Two upright plates hold a small camera in the nose of a quadcopter, one on each side. Datum: top face of the lower deck, x to the tail from the frame centre.

- Lower deck: 3 mm thick, slot 4.96 x 3.1 mm centred at x -78.
- Upper deck: underside at 25 mm, 2 mm thick, slots 3.1 mm wide, 5.6 mm long at x -68.75 and 3.1 mm long at x -41.3. Its front edge is at x -77.6 where this plate rises past it. Screws pull it down onto 25 mm posts.
- Camera: 19 mm square, M2 side screw 6 mm behind its face, near x -75. It tilts to 40 degrees up between the decks.
- The plate must stand unaided before the upper deck goes on, and must not rattle afterwards.
- It should meet a nose-first knock before the camera's face does.
- 4,000 a year, with little assembly time.

Tabs in the deck slots hold this plate without screws of its own, which keeps assembly short. It is routed from 3 mm phenolic laminate to suit the 3.1 mm slots.

The foot tab is 5.0 mm long in a 4.96 mm slot, so it grips and the plate stands alone. The shoulders are 25.04 mm high, 0.04 mm above the posts, so the upper deck clamps them. The upper tabs end flush with the deck. Round reliefs at the tab roots let the shoulders seat.

The camera's front corner swings at √(9.5² + 6²) = 11.2 mm. At the lower end of the sloping M2 slot the screw is 13.5 mm up, so the corner reaches 24.7 mm and just clears the upper deck. The front edge forms a beak 7 to 8 mm ahead of the camera's face when it is level, and about 3 mm ahead of its lower corner at 40 degrees. Behind it, the plate narrows to a wing that reaches back to the rear tab.

CAD program (CadQuery, mm):

```python
"""Camera plate, drawn lying flat: x as on the frame, y up from the top face of the lower deck, thickness along z."""

import cadquery as cq

M2_CLEAR = 2.2
MAIN_T = 3
TOP_T = 2
CAMERA_T = 3
STANDOFF_L = 25
TOP_TABS, FOOT_TAB = [(-71.5, -66), (-42.8, -39.8)], (-80.5, -75.5)
TAB_PLAY, TAB_LEAD = 0.1, 0.4  # the slots are cut to the sheet as measured
CAMERA_NIP = 0.04  # the shoulders stand this much above the standoffs, so the top screws clamp them
CAMERA_H = STANDOFF_L + CAMERA_NIP
RELIEF_R, RELIEF_IN = 0.8, 0.45  # cutter reliefs at the roots of the tabs and of the brow
CAMERA_BROW_X = -78
CAMERA_OUTLINE = [(CAMERA_BROW_X, CAMERA_H, 0), (CAMERA_BROW_X, 27.2, 0.5), (-81, 27.3, 3), (-86.3, 23.3, 10), (-89.3, 17.5, 1.2), (-79.7, 9.5, 2), (-80.7, 4.7, 5), (-84, 1.3, 1), (-83.7, 0, 0),
                  (-73, 0, 0), (-70.5, 8.5, 8), (-65, 13.7, 8), (-46, 16.3, 3), (TOP_TABS[1][1], 22.5, 2), (TOP_TABS[1][1], CAMERA_H, 0),
                  (-45.5, CAMERA_H, 0), (-46, 22.5, 1), (-62, 22.5, 1), (-62.5, CAMERA_H, 0)]
CAMERA_PIVOT, CAMERA_SLOT_L, CAMERA_SLOT_ANGLE = (-75.5, 14), 3.6, -45  # at the slot's lower end a camera tilts up to 45 degrees


def profile(corners):
    """The sheet inside an outline of (x, y, corner radius)."""
    sheet = cq.Workplane("XY").polyline([c[:2] for c in corners]).close().extrude(CAMERA_T)
    for x, y, radius in corners:
        if radius > 0:
            corner = cq.selectors.NearestToPointSelector((x, y, CAMERA_T / 2))
            sheet = sheet.edges("|Z").edges(corner).fillet(radius)
    return sheet


top, foot = STANDOFF_L + TOP_T, TAB_PLAY - MAIN_T
roots = [(x, CAMERA_H + RELIEF_IN) for x in (CAMERA_BROW_X + RELIEF_IN, TOP_TABS[0][0] - RELIEF_IN, TOP_TABS[0][1] + RELIEF_IN, TOP_TABS[1][0] - RELIEF_IN)]
roots += [(x, -RELIEF_IN) for x in (FOOT_TAB[0] - RELIEF_IN, FOOT_TAB[1] + RELIEF_IN)]

plate = profile(CAMERA_OUTLINE)
for (start, end), base, tip in [(FOOT_TAB, 0, foot), *[(tab, CAMERA_H, top) for tab in TOP_TABS]]:
    plate = plate.union(profile([(start, base, 0), (end, base, 0), (end, tip, TAB_LEAD), (start, tip, TAB_LEAD)]))
plate = plate.cut(cq.Workplane("XY").pushPoints(roots).circle(RELIEF_R).extrude(CAMERA_T))
plate = plate.cut(
    cq.Workplane("XY").center(*CAMERA_PIVOT).slot2D(CAMERA_SLOT_L, M2_CLEAR, CAMERA_SLOT_ANGLE).extrude(CAMERA_T)
)

result = plate
```
